The right side of a tracked crawler's frame carries one track. Positions are from mid-length (rear positive) and down from the top edge.

- Deck, 490 long: six M5 screws from above, 94 apart.
- Cross wall at −6: two M5 screws, 22 and 100 down.
- Drive axis at −206, 55 down. Outside: bearing flange 62 x 8, spigot 42, six M4 on radius 26. Inside: gearbox disc 65, four M4 on radius 26 at 45°, one 4 mm dowel 22.5 behind and 11 above the axis.
- Rear axle at 206, 55 down: flats 12 apart. An M5 screw moves it 4 in and 7.5 out, 20° down to the rear.
- 12 mm axles at ±124.5 and 6 mm stop pins at ±82.5, all 96 down.
- M6 spring screws at ±151, 49 down.
- Rear accessory: two M6, 28 and 48 down.
- The chain pulls with up to 4 kN, 23 outside.
- The wall is 138 down; seams stand 10 high.
- Damp holds; five a year.

The drive, the axles and the stop pins are all located from one piece, so I mill it from aluminium 6061-T6 plate and anodise it. At five a year, plate needs no tooling.

The thickness is 20 mm. At the drive axis the flange sinks 8 mm into the outer face and the gearbox 2 mm into the inner one. That leaves a 10 mm web, enough thread for the flange's M4 screws. The chain's pull bends the plate there with up to 4 kN × 36 mm = 144 Nm, measured to the middle of the web. The deck's M5 threads run down the middle of the edge.

The plate is 122 mm deep, which leaves 16 mm to the wall and 6 mm over a seam. Both lower corners are cut back at 25° and rounded to 35 mm, so they rise with the track at nose and tail.

The rear axle's slot is 12.1 mm wide. It guides the 12 mm flats and keeps the axle from turning while its nut is tightened. The jack screw enters from the rear corner, along the slot's own line.

The part in CadQuery (millimetres):

```python
"""Right side plate, mirrored from the left one. Its outer face is z = 0 and x = 0 is mid-length; y = 0 is the wall and y points down, so the top edge lies at y = -138.4."""

import math
import cadquery as cq

lead_in, edge_break = 0.5, 0.3
thread_pitch = {3: 0.5, 4: 0.7, 5: 0.8, 6: 1, 8: 1.25, 10: 1.5}
tap_drill = {3: 2.5, 4: 3.3, 5: 4.2, 6: 5, 8: 6.8}
clearance = {3: 3.4, 4: 4.5, 5: 5.5, 6: 6.6, 8: 8.5}
counterbore = {4: (7.5, 4.4), 5: (10, 5.5)}  # diameter, depth
chain_pitch = 12.7
tab_height = 8.9
magnet_t = 9
road_teeth = 12
road_pitch_d = chain_pitch / math.sin(math.pi / road_teeth)
road_z = road_pitch_d / 2 + tab_height + magnet_t
deck_top = road_z + 110
end_z = deck_top - 69
deck_l = 490
deck_t = 14
deck_under = deck_top - deck_t
side_t, side_h, side_flat, side_slant, side_r = 20, 122, 300, 25, 35
belly_z = deck_under - side_h
edge_screws_x = [(k - 2.5) * 94 for k in range(6)]
wall_x = -6
wall_screws_z = (deck_under - 22, belly_z + 22)
cart_holes_z = (deck_under - 28, deck_under - 48)  # M6 in the rear edges, for the anti-tip cart
thread_depth = {3: 8, 4: 9.5, 5: 13, 6: 12, 8: 14.5}
end_x = 206
pivot_x = 124.5
axle_d = 12
let_out = 4
take_up = 7.5
take_up_slope = 20
take_up_w = 12.1
take_up_runout = 4.5
jack_thread = 5
jack_reach = 38.9
jack_sink_d = 12.4
link_up = 15
link_down = 15
stop_r = 42
stop_d = 6
stop_l = 20
stop_out = 6
leaf_x, leaf_z = 151, deck_top - 63
leaf_eye_r = 3.1
flange_d = 62
flange_t = 8
flange_spigot_d = 42
flange_ring_r = 26
flange_screws = 6
mount_d = 65
mount_sunk = 2
mount_dowel_d = 4
mount_dowel_x = 22.5
mount_dowel_z = 11
SIDES = (-1, 1)


def polar(r, degrees):
    return cq.Vector(r * math.cos(math.radians(degrees)), r * math.sin(math.radians(degrees)), 0)


stop_angle = (link_up - link_down) / 2
stop_x, stop_z = pivot_x - polar(stop_r, stop_angle).x, road_z + polar(stop_r, stop_angle).y


def drill_depth(m, depth):
    return depth + 1.5 * thread_pitch[m] + 0.25


def tapped(plate, points, m):
    depth = thread_depth[m]
    return (
        plate.pushPoints(points)
        .hole(m, depth)
        .pushPoints(points)
        .hole(tap_drill[m], drill_depth(m, depth))
    )


def side_blank():
    rise = (deck_l - side_flat) / 2 * math.tan(math.radians(side_slant))
    half = [(deck_l / 2, deck_under), (deck_l / 2, belly_z + rise), (side_flat / 2, belly_z)]
    return (
        cq.Workplane("XY")
        .polyline([(-x, z) for x, z in half] + half[::-1])
        .close()
        .extrude(-side_t)
        .edges("|Z")
        .edges("not >Y")
        .fillet(side_r)
    )


jack_way = polar(1, -take_up_slope)
jack_mouth = cq.Vector(end_x, end_z, -side_t / 2) + jack_way * jack_reach
slot_middle = cq.Vector(end_x, end_z, 0) + polar((take_up - let_out) / 2, -take_up_slope)
pivot_holes = [(end * pivot_x, road_z) for end in SIDES]
stop_holes = [(end * stop_x, stop_z) for end in SIDES]
leaf_holes = [(end * leaf_x, leaf_z) for end in SIDES]


def make_left_side_plate():
    """Its outer face is z = 0; x and y are the crawler's x and height."""
    plate = side_blank()

    # flange pocket in the outer face, motor mount recess in the inner one
    plate = (
        plate.copyWorkplane(cq.Workplane("XY", origin=(-end_x, end_z, 0)))
        .circle((flange_d + 0.2) / 2)
        .cutBlind(-flange_t)
        .faces(">Z")
        .edges(cq.selectors.RadiusNthSelector(0))
        .chamfer(lead_in)
    )
    plate = (
        plate.copyWorkplane(cq.Workplane("XY", origin=(-end_x, end_z, -side_t)))
        .circle(mount_d / 2)
        .cutBlind(mount_sunk)
        .faces("<Z")
        .edges(cq.selectors.RadiusNthSelector(0))
        .chamfer(lead_in)
    )

    # holes in the floor of the flange pocket
    plate = (
        plate.copyWorkplane(cq.Workplane("XY", origin=(-end_x, end_z, -flange_t)))
        .pushPoints([(0, 0)])
        .cskHole(flange_spigot_d, flange_spigot_d + 2 * edge_break, 90)
        .polarArray(flange_ring_r, 0, 360, flange_screws)
        .hole(4)
        .polarArray(flange_ring_r, 45, 360, 4)
        .cboreHole(clearance[4], *counterbore[4])
        .pushPoints([(mount_dowel_x, mount_dowel_z)])
        .cskHole(mount_dowel_d, mount_dowel_d + 2 * edge_break, 90)
    )

    # holes and take-up slot from the outer face
    plate = (
        plate.copyWorkplane(cq.Workplane("XY"))
        .pushPoints(pivot_holes)
        .cskHole(axle_d, axle_d + 2 * lead_in, 90)
        .pushPoints([slot_middle.toTuple()])
        .slot2D(let_out + take_up + 2 * take_up_runout + take_up_w, take_up_w, -take_up_slope)
        .cutBlind(-side_t)
        .pushPoints(stop_holes)
        .cskHole(stop_d, stop_d + 2 * lead_in, 90, stop_l - stop_out)
        .pushPoints(stop_holes)
        .hole(stop_d - 0.25, stop_l - stop_out + 1)
        .pushPoints(leaf_holes)
        .hole(2 * leaf_eye_r)
        .pushPoints([(wall_x, z) for z in wall_screws_z])
        .cboreHole(clearance[5], *counterbore[5])
    )

    # jack screw, from the end edge into the slot
    jack_plane = cq.Plane(origin=jack_mouth + jack_way, xDir=(0, 0, 1), normal=jack_way)
    plate = (
        plate.copyWorkplane(cq.Workplane(jack_plane))
        .pushPoints([(0, 0)])
        .cskHole(clearance[jack_thread], jack_sink_d + 2, 90, jack_reach)
    )

    # threads in the top and rear edges
    top_edge = cq.Workplane("ZX", origin=(0, deck_under, -side_t / 2))
    plate = tapped(plate.copyWorkplane(top_edge), [(0, x) for x in edge_screws_x], 5)
    rear_edge = cq.Workplane("YZ", origin=(deck_l / 2, 0, -side_t / 2))
    return tapped(plate.copyWorkplane(rear_edge), [(z, 0) for z in cart_holes_z], 6)


result = make_left_side_plate().mirror("XZ")
```
